Two sheet covers on a machine are each held by two long M5 screws. At each screw something must hold the cover off its mounting face, so that tightening does not dish the sheet.

The sheet is 1.2 mm thick, and its outer face must stand 38 mm from the mounting face. There the cover's folded edges just touch. The mounting faces are aluminium. The nearest neighbour, a plastic sensor box, starts 8 mm from one screw's axis. A screw may pull with 4 kN. The piece is handled whenever a cover comes off, indoors. Eighty a year.

The length follows from the cover: 38 - 1.2 = 36.8 mm. Any shorter and the sheet bends inward; any longer and the folded edges stand off.

A round tube turned from 12 mm aluminium bar does the job. The bore is 5.5 mm, so it slips over the M5 screw. The 12 mm outside leaves 2 mm to the sensor box. Chamfers of 0.4 mm on the outer edges leave about 75 mm² of end face, so 4 kN presses with 53 MPa, far below the alloy's yield. The chamfers also keep the ends from scratching the sheet or a hand. Both ends are alike, so it cannot go on the wrong way round. It is anodised.

CAD program (CadQuery, mm):

```python
"""Cover spacer."""

import cadquery as cq

CLEARANCE = {3: 3.4, 4: 4.5, 5: 5.5, 6: 6.6, 8: 9}
LEAD_IN = 0.4

SHEET_T = 1.2
COVER_D = 38

result = (
    cq.Workplane("XY")
    .circle(12 / 2)
    .extrude(COVER_D - SHEET_T)
    .edges("%CIRCLE")
    .chamfer(LEAD_IN)
    .faces(">Z")
    .workplane()
    .hole(CLEARANCE[5])
)
```
